A toy quadcopter's camera sits in a drum that tilts 90° up and down, and this is the drum's rear half. From the drum's centre, with x left along the tilt axis, y to the rear and z up, in mm, the front half ends at y 0, is 21.2 wide, has bosses for 1.4 x 4 screws at (x 8.2, z 5) and (x -8.2, z -5), and carries the whole left trunnion, whose 1.1 hole for a gear's screw runs in along the axis to x 10.6; the camera's 12 x 12 board has its back at y -1.6, with a 1 mm rubber pad along its top and bottom edges to be squeezed by 0.2. The drum turns between walls at x ±11.3, in a 5.2 seat on the right that ends near x -13 and through which a 1.2 cable must leave, while a 2 mm foam pad on a wall 11.1 behind the axis should be squeezed by about a third; 100,000 a year.

The foam pad sets the radius: 11.1 less two thirds of 2 mm gives 9.8 mm. The shell is ABS with 1.0 mm walls, moulded and drawn straight to the rear, so nothing inside may be undercut along y.

Two ribs press the camera home. They bear at y -0.8, which squeezes the 1 mm pads by 0.2 mm. They touch only near the board's top and bottom, and their tips reach past its edges with 0.1 mm of play. At the ribs' outer edges, 4.1 mm from the middle, that lets the camera turn by no more than about 1.4° in this half.

The screws sit in 2.9 mm wells and seat 1 mm from the joint. That leaves 3 mm of a 4 mm screw for the front half's boss.

On the right the piece carries half of a 5 mm trunnion with a 2.8 mm bore. The cable is laid in before the halves close, and it leaves on the axis, where tilting only twists it. Half collars of 7 mm diameter end 0.2 mm short of the side walls and take the end thrust. The left one has a notch 0.5 mm deep for the end of the gear screw's hole.

The part in build123d (millimetres):

```python
"""Drum back."""

import math
from functools import cache
from build123d import *

DRAFT = 1.0
SLOT_X = 11.3
PILOT_D = 1.1
CLEAR_D = 1.6
HEAD_ROOM = 3.0
DRUM_R, DRUM_X, DRUM_WALL = 9.8, 10.6, 1.0
TRUNNION_D = 5
PLAY = 0.2
DRUM_SCREWS = [(8.2, 5), (-8.2, -5)]  # x, z
SENSOR_W, SENSOR_Y = 12, -1.6
CAMERA_PAD, CAMERA_SQUEEZE = (10, 3, 1), 0.2  # two rubber pads press the camera module on its seat with about 6 N
GEAR_X = 12.8
GEAR_W = 1.8
SHAFT_END = GEAR_X + GEAR_W - 0.2


def lean(height, draft=DRAFT):
    return height * math.tan(math.radians(draft))


def outline(points, r=0):
    """A flat polygon with round corners."""
    face = Face(Wire.make_polygon(points))
    return face.fillet_2d(r, face.vertices()) if r else face


def block(x0, x1, y0, y1, z0, z1, r=0, draft=DRAFT):
    """A block with these sizes at z0, that narrows toward z1."""
    ends = [outline([(x0 + e, y0 + e, z), (x1 - e, y0 + e, z), (x1 - e, y1 - e, z), (x0 + e, y1 - e, z)], r and r - e)
            for z, e in ((z0, 0), (z1, lean(abs(z1 - z0), draft)))]
    return Solid.make_loft([f.outer_wire() for f in ends], ruled=True) if draft else Solid.extrude(ends[0], (0, 0, z1 - z0))


def centred(w, y, l, z0, z1, r=0, draft=0):
    """A block on the aircraft's middle line."""
    return block(-w / 2, w / 2, y - l / 2, y + l / 2, z0, z1, r, draft)


def turned(profile, x=0, y=0):
    """A solid of revolution about an upright axis, from (r, z) points or a wire in the XZ plane."""
    wire = profile if isinstance(profile, Wire) else Wire.make_polygon([(r, 0, z) for r, z in profile])
    return Pos(x, y, 0) * Solid.revolve(Face(wire), 360, Axis.Z)


def post(x, y, z0, z1, d, draft=DRAFT):
    """A pin or hole of diameter d at z1, that widens toward z0."""
    return turned([(0, z0), (d / 2 + lean(abs(z1 - z0), draft), z0), (d / 2, z1), (0, z1)], x, y)


def pilot(x, y, z0, z1):
    """The hole for a tapping screw, with a lead-in at z0 and a blunt point at z1."""
    way, r = math.copysign(1, z1 - z0), PILOT_D / 2
    return turned([(0, z0), (r + 0.15, z0), (r, z0 + 0.2 * way), (r, z1 - 0.3 * way), (r - 0.25, z1), (0, z1)], x, y)


def rod_x(y, z, x0, x1, d):
    return Solid.make_cylinder(d / 2, x1 - x0, Plane((x0, y, z), z_dir=(1, 0, 0)))


def to_y(shape):
    """Lays a feature that was built along z along y; its y becomes -z."""
    return shape.rotate(Axis.X, -90)


def both(*shapes):
    """Features of the left side, and those of the right."""
    return [s for shape in shapes for s in (shape, shape.mirror(Plane.YZ))]


def drum(side, wall=0.0):
    """The front (side -1) or back (1) half of the drum, without its trunnions."""
    x, r, past = DRUM_X - wall, DRUM_R - wall, 0.5 * bool(wall)
    edge = 0.5 if wall else 1.2
    body = turned(outline([(0, 0, -x), (r - edge, 0, -x + 0.15), (r, 0, -x + 0.15 + edge), (r, 0, x - 0.15 - edge), (r - edge, 0, x - 0.15), (0, 0, x)]).outer_wire()).rotate(Axis.Y, 90)
    return body & centred(40, side * (10 - past), 20, -20, 20)


def trunnions(side):
    """Half of each thrust collar, and half of the right trunnion, which closes round the cable."""
    pins = [*both(rod_x(0, 0, DRUM_X - 0.8, SLOT_X - PLAY, 7)), rod_x(0, 0, -GEAR_X, -DRUM_X, TRUNNION_D)]
    return [p & centred(40, side * 10, 20, -20, 20) for p in pins]


def cable_bore():
    return rod_x(0, 0, -GEAR_X - 1, 2 - DRUM_X, 2.8)


def gear_pilot():
    return pilot(0, 0, SHAFT_END, SHAFT_END - 3.8).rotate(Axis.Y, 90)


@cache
def make_drum_back():
    with BuildPart() as back:
        add(drum(1))
        room = drum(1, DRUM_WALL) - [to_y(post(x, -z, DRUM_R, 0, HEAD_ROOM + 1.9)) - centred(40, -5, 10, -20, 20) for x, z in DRUM_SCREWS]
        add(room, mode=Mode.SUBTRACT)
        add(trunnions(1))
        # Two ribs press the camera module home by its rubber pads, and keep it from turning
        half, seat = SENSOR_W / 2, SENSOR_Y + CAMERA_PAD[2] - CAMERA_SQUEEZE
        for x in (-3.5, 3.5):
            rib = to_y(block(x - 0.7, x + 0.7, -half - 1.4, half + 1.4, DRUM_R, SENSOR_Y - 1, draft=0.6)) & (drum(1, DRUM_WALL / 2) + centred(30, -2, 3.9, -9, 9))
            add(rib - [centred(30, seat - 1.5, 3, -half - 0.1, half + 0.1), to_y(block(-15, 15, -half + 2, half - 2, -3, 7))])
        for x, z in DRUM_SCREWS:
            add([to_y(post(x, -z, DRUM_R, 1.0, HEAD_ROOM - 0.1)), to_y(post(x, -z, 2, -0.1, CLEAR_D, 0))], mode=Mode.SUBTRACT)
        add([cable_bore(), gear_pilot()], mode=Mode.SUBTRACT)
    return back.part


result = make_drum_back()
```
